- Swinging blade of a hand shear. It cuts 3 mm mild steel (shear strength 300 MPa) against a fixed straight edge.
- Datum: its pivot, a 15.95 mm shank; x forward and y up, blade closed.
- Fixed edge: y = -25, from x = 17 to 197. The blade opens 15° and must finish below that edge along its whole length.
- Axial room at the pivot: 9.6 mm, between the frame's face and a washer. A disc spring under the pivot screw's head draws the washer and the blade onto that face, so the room follows the blade's thickness.
- Two links push it down through a 9.94 mm pin at (188, 4).
- The lever's flat lands on the back at y = 17.5 when closed.
- The frame's neck fills the space below y = -30, from the rear to x = 13.
- Cutting force with dull edges (20% extra): 6.75 kN at most. Harder sheet: 8.1 kN at x = 107.
- Friction between sheet and edge: about 0.15.
- Resharpened by the owner; 3,000 a year.

The force limit sets the angle between the edges: 1.2 × 3² × 300 / (2 tan a) = 6.75 kN gives 13.5°. Friction of 0.15 stops holding the sheet at about 17°. A straight edge would lose angle as the blade closes, so the edge is an arc of 525 mm radius, lowest at x = 70. Averaged through the sheet, the angle stays at about 13.5° to 15°, and at x = 197 the arc ends 2.4 mm below the fixed edge.

O1 tool steel, hardened to 57 HRC, holds the edge. The blank is sawn from 65 × 10 mm round-edged flat, drilled, profiled, hardened and ground to 9.6 mm. An 8° bevel leaves a wedge of 82°.

At x = 107 the blade is 59 mm deep. The 8.1 kN load bends it with 373 Nm, only 67 MPa. Behind x = 38 the underside slants up to clear the neck, and still leaves 8 mm of steel around the pivot bore.

The part in CadQuery (millimetres):

```python
"""Upper blade. The cutting face is z = 0."""

from math import cos, radians, sin, sqrt, tan
import cadquery as cq

BLADE_PIVOT, LEVER_PIVOT = (-17, 88), (105, 157)
PIVOT_BORE, PIN_BORE = 16, 10
BAR_T, BAR_R, BLADE_T = 10, 3, 9.6
UPPER_BAR = 65
RAKE = 8  # bevel of the cutting edge, which leaves a wedge of 82 degrees
UPPER_REAR, UPPER_FRONT, UPPER_BACK = -16, 208, 17.5  # from the blade's pivot
HEEL_TOP, HEEL_X = -9, 38
EDGE_R, EDGE_LOW = 525, (70, -43)  # the curve keeps the cutting angle at about 13 to 15 degrees over most of the cut
LEVER_TILT = radians(18.5)
ELBOW = (19.5, -43)
LINK_L = 45.5
LINK_TILT = radians(-42)
UPPER_PIN = (
    LEVER_PIVOT[0] + ELBOW[0] * cos(LEVER_TILT) - ELBOW[1] * sin(LEVER_TILT),
    LEVER_PIVOT[1] + ELBOW[0] * sin(LEVER_TILT) + ELBOW[1] * cos(LEVER_TILT),
)
LOWER_PIN = (UPPER_PIN[0] + LINK_L * cos(LINK_TILT), UPPER_PIN[1] + LINK_L * sin(LINK_TILT))
BLADE_PIN = (LOWER_PIN[0] - BLADE_PIVOT[0], LOWER_PIN[1] - BLADE_PIVOT[1])


def edge_y(x):
    """Height of the upper cutting edge, from the blade's pivot."""
    return EDGE_LOW[1] + EDGE_R - sqrt(EDGE_R**2 - (x - EDGE_LOW[0]) ** 2)


lean = BLADE_T * tan(radians(RAKE))

bar = (
    cq.Workplane("YZ", origin=(UPPER_REAR, 0, 0))
    .center(UPPER_BACK - UPPER_BAR / 2, -BLADE_T / 2)
    .rect(UPPER_BAR, BAR_T)
    .extrude(UPPER_FRONT - UPPER_REAR)
    .edges("|X")
    .fillet(BAR_R)
)
outline = (
    cq.Workplane("XY")
    .polyline([
        (UPPER_REAR, UPPER_BACK),
        (UPPER_REAR, HEEL_TOP),
        (HEEL_X, edge_y(HEEL_X)),
        (HEEL_X, -UPPER_BAR),
        (UPPER_FRONT, -UPPER_BAR),
        (UPPER_FRONT, UPPER_BACK),
    ])
    .close()
    .extrude(-BLADE_T)
)
edge = cq.Workplane(
    obj=cq.Solid.makeCone(
        EDGE_R - lean,
        EDGE_R,
        BLADE_T,
        pnt=cq.Vector(EDGE_LOW[0], EDGE_LOW[1] + EDGE_R, -BLADE_T),
        dir=cq.Vector(0, 0, 1),
    )
)
bores = (
    cq.Workplane("XY")
    .circle(PIVOT_BORE / 2)
    .moveTo(*BLADE_PIN)
    .circle(PIN_BORE / 2)
    .extrude(-BLADE_T)
)

result = bar.intersect(outline).intersect(edge).cut(bores)
```
